- What it does: holds a strap buckle at a fixed distance from a chair's rear leg, so that a second strap can be drawn through it.
- Measure from the middle of the leg's inner face, along the strap. The leg is 41 mm wide.
- The buckle's middle lies 259 mm away. Its slot is 17 mm wide, and the bar on this side is 2.5 mm thick, 3.5 mm short of the middle. The strap also bears on the buckle's rolled lip, which is 1.9 mm thick and 7 mm short of the middle; the bar is set 3.3 mm from the lip toward the chair's outside.
- The buckle must not come off or shift when the other strap is slack.
- On the leg: two 3.5 mm wood screws with cup washers 11 mm across and 3 mm high, 5 mm behind the datum and 11 mm in front of it. No bare metal should show.
- Tension about 200 N (estimated).
- Outdoor use; it stays on the leg when the chair is packed.
- 6,000 needed each year.

This end of the joint never needs adjusting, so the buckle is sewn in. The webbing goes round the buckle's bar and comes back 28 mm along itself, where it is stitched down. That is more than one and a half times its 16 mm width, room enough for seams that carry the pull.

Canvas webbing of 16 x 1 mm fits the 17 mm slot with little sideways play. It is cut and punched by steel rule.

At the leg, 29 mm is folded under, with two 4 mm holes along its middle. The screws and cup washers clamp that layer against the wood, and the strap then turns back over them on its way to the buckle. So the metal lies inside the fold, and the pull reaches the screws sideways, where they hold best.

CAD program (CadQuery, mm):

```python
"""Short strap."""

from math import asin, atan2, cos, dist, radians, sin, tan
import cadquery as cq

side_length = 580
tip_proud = 10.5
leg = 41
leg_lean = 2  # degrees to the rear
socket_tilt = 3.5  # the side rail against the square of the leg
lie = 0.05  # between two layers of cloth
strap_w, strap_t = 16, 1  # 5/8 inch
rear_strap_z = 232
strap_loop = 28
fold_r = 1.5  # the tightest turn of a strap, on its middle line
cup_high = 3
screw_hole = 4
strap_tuck, strap_tuck_x, strap_pitch = 29, 3, 16  # x: from the leg's middle toward the buckle
buckle_x, buckle_z = 8, 226
buckle_bar, buckle_pitch, buckle_mouth = 2.5, 7, 7  # mouth: from the middle to each rolled lip
buckle_rise = 3.3  # the bars stand off the lips, so that the loaded run bends 50 degrees over its tail and pinches it
tip_reach = leg / 2 + tip_proud
side_span = side_length - 2 * tip_reach
leg_gap = side_span * cos(radians(socket_tilt))
rear_rise = leg_gap * tan(radians(leg_lean))
front = cq.Location((-leg_gap / cos(radians(leg_lean)) / 2, 0, 0)) * cq.Location((0, 0, 0), (0, 1, 0), leg_lean)
rear = front * cq.Location((leg_gap, 0, rear_rise))
rear_anchor = cq.Vector((rear * cq.Location((0, 0, rear_strap_z))).toTuple()[0])
buckle_at = cq.Vector(buckle_x, 0, buckle_z)
strap_turn = (cup_high + strap_t) / 2
lip_y = 1.5 * strap_t + cup_high - strap_t - lie - fold_r  # from the leg's inner face to the buckle's lips


def runs(pegs):
    """The straights from peg to peg."""
    found = []
    for (x0, y0, r0), (x1, y1, r1) in zip(pegs, pegs[1:]):
        angle = atan2(y1 - y0, x1 - x0) - asin((r1 - r0) / dist((x0, y0), (x1, y1)))
        right_x, right_y = sin(angle), -cos(angle)
        found.append(((x0 + right_x * r0, y0 + right_y * r0), (x1 + right_x * r1, y1 + right_y * r1)))
    return found


def beside(pegs, left):
    return [(x, y, r - left) for x, y, r in pegs]


def section(pegs, t):
    """The outline of the cloth: out along one side and back along the other."""
    out = runs(beside(pegs, t / 2))
    back = [(end, start) for start, end in reversed(runs(beside(pegs, -t / 2)))]
    outline = cq.Workplane("XY").moveTo(*out[0][0]).lineTo(*out[0][1])
    for start, end in out[1:]:
        outline = outline.tangentArcPoint(start, relative=False).lineTo(*end)
    outline = outline.lineTo(*back[0][0]).lineTo(*back[0][1])
    for start, end in back[1:]:
        outline = outline.tangentArcPoint(start, relative=False).lineTo(*end)
    return outline.close()


def strap_pegs(anchor, tail):
    """From under the washers on the leg's inner face, over its own tail, round a bar of the buckle, and back over the lip, beneath the loaded run."""
    middle = (buckle_at - anchor).Length
    bar_at, lip_at = (middle - buckle_pitch / 2, lip_y - buckle_rise), (middle - buckle_mouth, lip_y)
    return [(strap_tuck_x + strap_tuck / 2, strap_t / 2, 0), (strap_tuck_x - strap_tuck / 2, strap_t / 2 + strap_turn, -strap_turn),
            (*lip_at, -fold_r - strap_t - lie), (*bar_at, -(buckle_bar + strap_t) / 2 - lie), (*lip_at, fold_r), (bar_at[0] - tail, lip_y + fold_r, 0)]


strap_holes = (
    cq.Workplane("XZ", origin=(strap_tuck_x, strap_t / 2, 0))
    .rarray(strap_pitch, 1, 2, 1)
    .circle(screw_hole / 2)
    .extrude((strap_t + lie) / 2, both=True)
)

result = section(strap_pegs(rear_anchor, strap_loop), strap_t).extrude(strap_w / 2, both=True).cut(strap_holes)
```
